In each channel of a twelve-channel hand pipette, a 4 mm steel piston slides through a standing seal that closes the air space below. One thumb works all twelve, so drag counts.

Depths are from the upper end of the channel cone:
- Counterbore 6.2 mm across, 0.65 mm deep; then 5.5 mm across down to 2.3 mm; then a 4.3 mm bore.
- A flat washer with a 4.1 mm hole is clamped onto the cone's end.
- At the top of its 19 mm stroke, the piston's full diameter ends 2.7 mm down.

Requirements:
- Drag at most 0.15 N on an oiled piston.
- Airtight at a pressure difference below 1 kPa, either way.
- The piston may float slightly sideways.
- PFPE oil, and steam at 121 °C for 20 minutes.
- 36,000 a year.

Low drag rules out a ring squeezed between two walls. I use a free lip that only has to stretch, moulded in silicone of 50 Shore A, which also stands the steam.

The flange is 6.1 mm across and 0.8 mm thick. Clamped into 0.65 mm it is squeezed 19%, which seals the outside and holds the part. The lip hangs 1.4 mm below it and is about 0.55 mm thick. Its outside, 5.3 mm at most, leaves room to spread in the 5.5 mm recess, and its end stays about 0.1 mm off the recess floor: the washer presses the lip down with the flange's top, so 0.8 + 1.4 = 2.2 mm of seal hangs in 2.3 mm.

Only the last 0.2 mm touches the piston: the edge is moulded at 3.7 mm, 0.3 mm under size. I estimate 0.5 N of grip, so about 0.08 N of drag at a friction of 0.15. A pressure of 1 kPa on some 20 mm² of lip is only 0.02 N, too little to lift it. The edge must be free of flash.

The part in build123d (millimetres):

```python
"""Piston seal. A flange that the washer clamps onto the cone, and a free lip whose edge follows the piston.

z = 0 is the flange's underside, 0.65 mm below the cone's upper end; z points up.
"""

from build123d import *

CONE_BORE = 4.3
SEAL_D, SEAL_FLANGE, SEAL_BORE, SEAL_LIP, SEAL_LIP_T, SEAL_EDGE = 6.1, 0.8, 3.7, 1.4, 0.55, 0.2  # as moulded, 50 Shore A: the piston, with PFPE oil, spreads the lip with 0.5 N


def turned(profile):
    """A solid of revolution about z from (diameter, height) corners."""
    with BuildPart() as part:
        with BuildSketch(Plane.XZ):
            Polygon(*[(d / 2, z) for d, z in profile], align=None)
        revolve()
    return part.part


root, end = CONE_BORE - 0.1, SEAL_BORE + 2 * SEAL_EDGE

result = turned([(CONE_BORE, SEAL_FLANGE), (root, 0), (end, SEAL_EDGE - SEAL_LIP), (SEAL_BORE, -SEAL_LIP), (end + 2 * SEAL_LIP_T - 0.05, -SEAL_LIP),
               (root + 2 * SEAL_LIP_T, 0), (SEAL_D, 0), (SEAL_D, SEAL_FLANGE)])
```
